Design the stop that a small access hatch shuts against, inside a machine's outer wall. Measure from the hatch's centre, x toward its lock side and y up.

- Wall: 2 mm steel, with an opening of 324 x 268 mm, corners R28.
- Hatch: 318 x 262 mm, corners R25, 2 mm thick and flush with the wall.
- A frame post fills the space behind the wall beyond x = -164 mm, on the hinge side.
- A lock bracket will be welded to the back of the stop, from x = 159 to 162 mm and y = 15 to 125 mm. The lock sits on the bracket's inner side, reaches in to x = 129 mm and holds the hatch at x = 144 mm. The lock holds against a 1500 N pull on the hatch.
- A self-adhesive foam profile for 2 mm edges seals the hatch. It takes 6.5 mm of the opening all round.
- Leave at least 270 x 215 mm clear for hands, with the seal fitted.
- Coolant spray inside. 120 a year.

The stop has to land the hatch, hold the seal and carry the lock. One flat frame does the first two, but alone it is too weak for the lock, so it has a bar on its back. I laser-cut the frame from 2 mm DC01, which suits the foam profile, and weld it behind the wall.

Its window is 312 x 256 mm, so the hatch laps the frame by 3 mm all round. With the seal on, 299 x 243 mm stays clear. The lock leaves 278 mm of that width, still over the 270 mm needed.

The outline is 342 x 302 mm and deliberately lopsided. On the hinge side it ends at x = -163 mm, 1 mm short of the post, and overlaps the wall by only 1 mm. Right against the post there would be no gap for the coating or for an error in welding, and the frame could hold the wall off the post. This edge gets sealant instead of a weld, as a bead would foul the post too. On the other three sides it overlaps by 17 mm. The lock side is 23 mm wide, which gives the bracket a seat. A pull on the locked hatch draws the frame outward against the wall's inner face, so the overlap takes load as well as the weld. But the lock pulls 18 mm inside the wall's edge, and 1500 N there bends the frame with 27 N m. Over the bracket's 110 mm that is about 370 MPa, and DC01 yields at 280 MPa at most, so the 2 mm frame alone would bend. Its lock side therefore has a steel bar of 15 x 8 mm, 300 mm long, welded flat on the back from x = 162 to 177 mm and to the bracket. Over the same 110 mm, the bar's 8 mm take the 27 N m with about 23 MPa. Whether the frame with its bar and the 2 mm wall then take the full 1500 N without bending is to be tested.

Powder coating comes after welding.

CAD program (CadQuery, mm):

```python
"""Hatch stop."""

import cadquery as cq

SHEET = 2  # thickness
HATCH_SIZE = (318, 262)
HATCH_LAP = 3
BAR = (15, 300, 8)  # wide, long, thick; stiffens the lock side

wide, high = HATCH_SIZE

opening = (
    cq.Workplane("XY")
    .box(wide - 2 * HATCH_LAP, high - 2 * HATCH_LAP, 10)
    .edges("|Z")
    .fillet(25 - HATCH_LAP)
)

bar = (
    cq.Workplane("XY")
    .box(*BAR, centered=(False, True, False))
    .translate((wide / 2 + 3, 0, -SHEET - BAR[2]))  # beside the lock's bracket
)

result = (
    cq.Workplane("XY")
    .center((20 - 4) / 2, 0)
    .rect(wide + 4 + 20, high + 40)  # ends 1 mm short of the post
    .extrude(-SHEET)
    .edges("|Z")
    .fillet(3)
    .cut(opening)
    .union(bar)
)
```
